Needed: a wiper for the end of a miniature guide carriage, to keep fine dust out and oil in. Datum: the cap face it lies on; heights from the bed, widths from the rail's middle.

- Cap: 26.4 mm wide, 3.1 to 12.6 mm high, top corners cut by 1.3 mm.
- Rail: 12 × 8 mm with 0.4 mm edge chamfers; side grooves of about 1.2 mm radius at ±6.15 mm, 5.9 mm high, each with a 0.9 mm slot at its root to ±4 mm.
- A 0.46 mm steel plate on the cap face, 1 mm clear of the rail, is bonded in as its core.
- Screw heads, 3 mm wide, at ±7.3 mm, 10.3 mm high, stand 1.06 mm off the cap.
- Oil port: 2 mm, on the middle line, 10.5 mm high in the cap and 10.6 mm in the plate.
- Two carriages may bump end to end; screw heads must not meet.
- Drag: 0.5 N at most for each wiper.
- Oil, -20 to 80 °C; 200,000 a year.

Oil and a rubbing lip point to nitrile rubber, here 60 Shore A, compression moulded onto the plate. At 1.3 mm thick it leaves 0.84 mm of rubber over the steel and sinks the screw heads by 0.24 mm.

The lip follows the rail's top, sides and grooves. It is 0.25 mm thick, leans outward and overlaps the rail by 0.08 mm, so its square tip scrapes dust away. A groove 0.45 mm deep behind it lets it flex, which keeps the drag low: an estimated 0.25 N, to be tested. A lip would not follow the narrow root slots, so a round-ended tab shuts each one with 0.05 mm of play.

Two pips, 0.4 mm high and outboard of the screws, meet those of the other carriage and keep the heads apart. A 2.2 mm square window leaves the oil port open.

CAD program (FreeCAD, mm):

```python
"""End seal. Its back lies on the cap at y = 0. The lip leans outward, and scrapes the rail with its square tip."""

import FreeCAD as App
import Part
from FreeCAD import Vector
from math import sqrt

RAIL_W = 12
RAIL_H = 8
RAIL_CHAMFER = 0.4
ROOT_W, ROOT_X = 0.9, 4  # channel for the retainer wire at the groove's root
BALL_D = 2.381
ROW_X, ROW_Z = 6.15, 5.9  # centre of the loaded row
TURN_R = 2.3
TURN_X = ROW_X + TURN_R
SCREW_X, SCREW_Z = 7.3, 10.3
CAP_W = 26.4
CAP_TOP = 12.6
CAP_BOTTOM = 3.1
CAP_CORNER = 1.3
CAP_FOOT_R = 0.5
SEAL_T, SEAL_CORNER_R = 1.3, 1
PLATE_T, PLATE_INSET, PLATE_GAP, PLATE_R = 0.46, 0.4, 1, 0.5
LIP_PRESS, LIP_T, LIP_ROOT = 0.08, 0.25, 0.6  # overlap with the rail, thickness, and gap to the rail at the cap
LIP_FREE, LIP_GROOVE = 0.45, 0.7  # the groove that frees the lip: its depth, and its far wall's gap to the rail
TAB_T, TAB_PLAY = 0.4, 0.05
WINDOW_W, WINDOW_H, WINDOW_Z = 2.2, 2.2, 10.6
PIP_X, PIP_D, PIP_H = 11.2, 1.5, 0.4
HEAD_SEAT_D = 3.2
SIDES = (-1, 1)
OUTWARD = Vector(0, -1, 0)


def pair(x, z):
    return [(side * x, z) for side in SIDES]


def polygon(points, depth):
    return Part.makePolygon([Vector(x, -depth, z) for x, z in points + points[:1]])


def prism(wire, length):
    return Part.Face(wire).extrude(OUTWARD * length)


def edges_along_y(shape):
    return [edge for edge in shape.Edges if edge.BoundBox.YLength > 0.1]


def cap_outline(inset=0):
    """The cap's outline with its top corners cut, and its foot still square."""
    x, top, bottom = CAP_W / 2 - inset, CAP_TOP - inset, CAP_BOTTOM + inset
    return polygon(
        [
            (-x, bottom),
            (x, bottom),
            (x, top - CAP_CORNER),
            (x - CAP_CORNER, top),
            (CAP_CORNER - x, top),
            (-x, top - CAP_CORNER),
        ],
        0,
    )


def rail_outline(gap, depth):
    """The rail's top and sides, at a distance."""
    x, z = RAIL_W / 2 + gap, RAIL_H + gap
    c = RAIL_CHAMFER + gap * (2 - sqrt(2))
    return polygon(
        [(c - x, -z), (x - c, -z), (x, c - z), (x, z - c), (x - c, z), (c - x, z), (-x, z - c), (-x, c - z)],
        depth,
    )


def slot(x, length, width, depth):
    """A slot at the height of the row. Its length is between the centres of its ends."""
    left, right, r = x - length / 2, x + length / 2, width / 2

    def point(px, dz):
        return Vector(px, -depth, ROW_Z + dz)

    sides = [
        Part.LineSegment(point(left, r), point(right, r)),
        Part.Arc(point(right, r), point(right + r, 0), point(right, -r)),
        Part.LineSegment(point(right, -r), point(left, -r)),
        Part.Arc(point(left, -r), point(left - r, 0), point(left, r)),
    ]
    return Part.Wire([side.toShape() for side in sides])


def lip_cone(depth, gap, tip_gap):
    """Follows the rail's top, sides and grooves, and narrows from a depth in the seal to its outer face."""
    cone = Part.makeLoft([rail_outline(gap, depth), rail_outline(tip_gap, SEAL_T)], True, True)
    for side in SIDES:
        root_slot, tip_slot = [
            slot(side * TURN_X, 2 * TURN_R, BALL_D - 2 * distance, y)
            for distance, y in ((gap, depth), (tip_gap, SEAL_T))
        ]
        cone = cone.cut(Part.makeLoft([root_slot, tip_slot], True, True))
    return cone


def make_plate():
    """The seal's core. Its back lies on the cap at y = 0, and covers the slots where the balls' retainer wires hook in"""
    plate = prism(cap_outline(PLATE_INSET), PLATE_T).cut(prism(rail_outline(PLATE_GAP, 0), PLATE_T))
    return plate.makeFillet(PLATE_R, edges_along_y(plate))


floor = SEAL_T - LIP_FREE
floor_gap = LIP_ROOT - (LIP_ROOT + LIP_PRESS) * floor / SEAL_T
under_lip, over_lip = lip_cone(0, LIP_ROOT, -LIP_PRESS), lip_cone(floor, floor_gap + LIP_T, LIP_T - LIP_PRESS)
core = make_plate()
groove = prism(rail_outline(LIP_GROOVE, floor), LIP_FREE).cut(over_lip)

window = Part.makeBox(WINDOW_W, SEAL_T, WINDOW_H, Vector(-WINDOW_W / 2, -SEAL_T, WINDOW_Z - WINDOW_H / 2))
head_seats = [
    Part.makeCylinder(HEAD_SEAT_D / 2, SEAL_T, Vector(x, 0, z), OUTWARD) for x, z in pair(SCREW_X, SCREW_Z)
]
seal = prism(cap_outline(), SEAL_T)
seal = seal.makeFillet(SEAL_CORNER_R, [edge for edge in edges_along_y(seal) if edge.CenterOfMass.z > RAIL_H])
seal = seal.makeFillet(CAP_FOOT_R, [edge for edge in edges_along_y(seal) if edge.CenterOfMass.z < RAIL_H])
for tool in [window, *head_seats, core, under_lip, groove]:
    seal = seal.cut(tool)

# A tab shuts each wire channel without rubbing in it
tab_from, tab_to = ROOT_X + TAB_PLAY, ROW_X - BALL_D / 2 + LIP_T / 2
tab_w = ROOT_W - 2 * TAB_PLAY
between = Part.makeBox(2 * tab_to, SEAL_T, 2 * RAIL_H, Vector(-tab_to, -SEAL_T, -RAIL_H))
tabs = [
    prism(slot(side * tab_to, 2 * (tab_to - tab_from) - tab_w, tab_w, SEAL_T - TAB_T), TAB_T).common(between)
    for side in SIDES
]

pips = []
for x, z in pair(PIP_X, SCREW_Z):
    pip = Part.makeCylinder(PIP_D / 2, PIP_H, Vector(x, -SEAL_T, z), OUTWARD)
    rim = [edge for edge in pip.Edges if edge.BoundBox.YMax < -SEAL_T - PIP_H / 2]
    pips.append(pip.makeFillet(PIP_H / 2, rim))
seal = seal.fuse(tabs + pips).removeSplitter()

result = seal
Part.show(result)
```
